A robot's navigation scanner pokes up through its arched plastic deck. This collar surrounds the scanner and closes the gap against rain.

Datum: the scanner's axis, at the height of its foot; y forward, z up.

- Scanner: 109 mm diameter. Its window starts at z = 22, and the view ahead should stay open.
- Foam tape: 2 mm thick, round the scanner from z = 17 to 22. It seals when squeezed to 1.5 mm.
- Deck beneath: along the middle its top is at z = 21, 14 and 2 for y = −127, −17 and 93. At x = ±120 it is 7 to 9 mm lower.
- Mast base behind: ends at y = −109, 37 mm high, with sides sloping from x = ±88 at z = −2 to ±68 at the top. The two should read as one.
- Fixing: two M4 × 40 screws at x = ±30, y = −95, into a plate whose top is at z = 0.
- Sun and rain; 200 a year; no tooling money.

The underside must follow a deck that curves both ways, while the outside carries on the mast base's slopes. With no tooling money I print it in ASA, on supports, and paint it. ASA holds up in sunlight.

A 112 mm bore leaves 1.5 mm all round the scanner, which squeezes the tape. The body starts 0.5 mm ahead of the mast base, so paint and tolerances cannot make them clash.

The top is level with the mast base at the back and then falls 16 mm over 155 mm. At the front of the bore it is less than 1 mm above the window's lower edge, so the view ahead stays open; at the sides it covers the window's lowest 7 mm. Beside the bore the wall is still about 16 mm wide at its top.

Both screws sit behind the scanner, where the body is tallest. Their heads sink 4.5 mm into 8 mm counterbores.

The model, in build123d:

```python
"""Lidar pedestal, in the robot's coordinates: the brief's datum lies at (0, 247, 486)."""

from functools import cache
from build123d import *

X, Y, Z = Vector(1, 0, 0), Vector(0, 1, 0), Vector(0, 0, 1)
SIDES = (1, -1)
CLEAR = {2.5: 2.9, 3: 3.4, 4: 4.5, 5: 5.5, 6: 6.6, 8: 9}  # ISO 273 medium
DECK_HALF = 225
RIDGE = (10, 4)
DECK_ROWS = [(450, 463, 112, 448, 420), (340, 488, 120, 479, 441), (230, 500, 125, 492, 455), (120, 507, 131, 499, 465), (10, 512, 136, 504, 472),
             (-100, 516, 141, 508, 478), (-210, 517, 136, 510, 480), (-320, 515, 124, 509, 478), (-440, 504, 103, 499, 469)]
TAPE_GAP = 1.5
LIDAR_Y = 247
LIDAR_D = 109
PLINTH_FOOT, PLINTH_TOP, PLINTH_Z, PEDESTAL_Z, PLINTH_SEAM = (88, -150, 349, 484), (68, -112, 300), 523, 504, 138  # half width, rear, front, z
PLINTH_SCREWS, PLINTH_SINK, PEDESTAL_FOOT = [(s * 30, y) for y in (-85, 124, 152) for s in SIDES], 4.5, 488.5


def pose(at, z=Z, x=None):
    """The place at a point whose own z points along z."""
    return Location(Plane(origin=at, z_dir=z, x_dir=x))


def block(xs, ys, zs, mode=Mode.ADD):
    with Locations((min(xs), min(ys), min(zs))):
        Box(abs(xs[1] - xs[0]), abs(ys[1] - ys[0]), abs(zs[1] - zs[0]), align=Align.MIN, mode=mode)


def prism(plane, outline, start, end, radius=0, mode=Mode.ADD):
    """An outline on a plane, from start to end along its normal."""
    with BuildSketch(plane.offset(start)) as sketch:
        Polygon(*outline, align=None)
        if radius:
            fillet(sketch.vertices(), radius)
    extrude(sketch.sketch, amount=end - start, dir=plane.z_dir, mode=mode)


def drilled(profile, points, along):
    """A hole of this (radius, depth) outline at each point."""
    cutter = Solid.revolve(Face(Wire.make_polygon([(r, 0, z) for r, z in [(0, 0), *profile, (0, profile[-1][1])][:len(profile) + 1 + bool(profile[-1][0])]])), 360, Axis.Z)
    add([pose(at, along) * cutter for at in points], mode=Mode.SUBTRACT)


def holes(d, depth, points, along=-Z):
    drilled([(d / 2, 0), (d / 2, depth)], points, along)


def counterbored(d, depth, head_d, head_depth, points, along=-Z):
    drilled([(head_d / 2, 0), (head_d / 2, head_depth), (CLEAR[d] / 2, head_depth), (CLEAR[d] / 2, depth)], points, along)


@cache
def deck_body(drop=0):
    """All that lies under the deck's top, lowered by drop."""
    sections = []
    for y, crown, ridge_x, ridge_z, side_z in DECK_ROWS:
        foot = (ridge_x + RIDGE[0], ridge_z - RIDGE[1])
        wing = [foot, ((foot[0] + DECK_HALF) / 2, (foot[1] + side_z) / 2 + 3), (DECK_HALF, side_z)]
        with BuildSketch(Plane(origin=(0, y, -drop), x_dir=X, z_dir=-Y)) as section:
            with BuildLine():
                ThreePointArc((-ridge_x, ridge_z), (0, crown), (ridge_x, ridge_z))
                for s in SIDES:
                    Line((s * ridge_x, ridge_z), (s * foot[0], foot[1]))
                    ThreePointArc(*[(s * x, z) for x, z in wing])
                Polyline((DECK_HALF, side_z), (DECK_HALF, 400 + drop), (-DECK_HALF, 400 + drop), (-DECK_HALF, side_z))
            make_face()
        sections.append(section.sketch)
    with BuildPart() as part:
        loft(sections)
    return part.part


def racetrack(half, rear, front, z):
    with BuildSketch(Plane.XY.offset(z)) as sketch:
        with BuildLine():
            ThreePointArc((-half, front - half), (0, front), (half, front - half))
            Polyline((half, front - half), (half, rear + 40), (half - 30, rear), (30 - half, rear), (-half, rear + 40), (-half, front - half))
        make_face()
    return sketch.sketch


def plinth(rear, front):
    """A length of the bevelled base that mast and lidar stand in."""
    loft([racetrack(*PLINTH_FOOT), racetrack(*PLINTH_TOP, PLINTH_Z)], ruled=True)
    prism(Plane.YZ, [(rear, 480), (front, 480), (front, PLINTH_Z + 1), (rear, PLINTH_Z + 1)], -100, 100, mode=Mode.INTERSECT)
    add(deck_body(), mode=Mode.SUBTRACT)


@cache
def make_lidar_pedestal():
    with BuildPart() as part:
        plinth(PLINTH_SEAM + 0.5, 400)
        prism(Plane.YZ, [(165, PLINTH_Z), (350, PEDESTAL_Z), (350, 540), (165, 540)], -100, 100, mode=Mode.SUBTRACT)
        block((-100, 100), (300, 400), (480, PEDESTAL_FOOT), Mode.SUBTRACT)
        holes(LIDAR_D + 2 * TAPE_GAP, 60, [(0, LIDAR_Y, 530)])
        counterbored(4, 50, 8, PLINTH_SINK, [(*p, PLINTH_Z) for p in PLINTH_SCREWS if p[1] > PLINTH_SEAM])
    return part.part


result = make_lidar_pedestal()
```
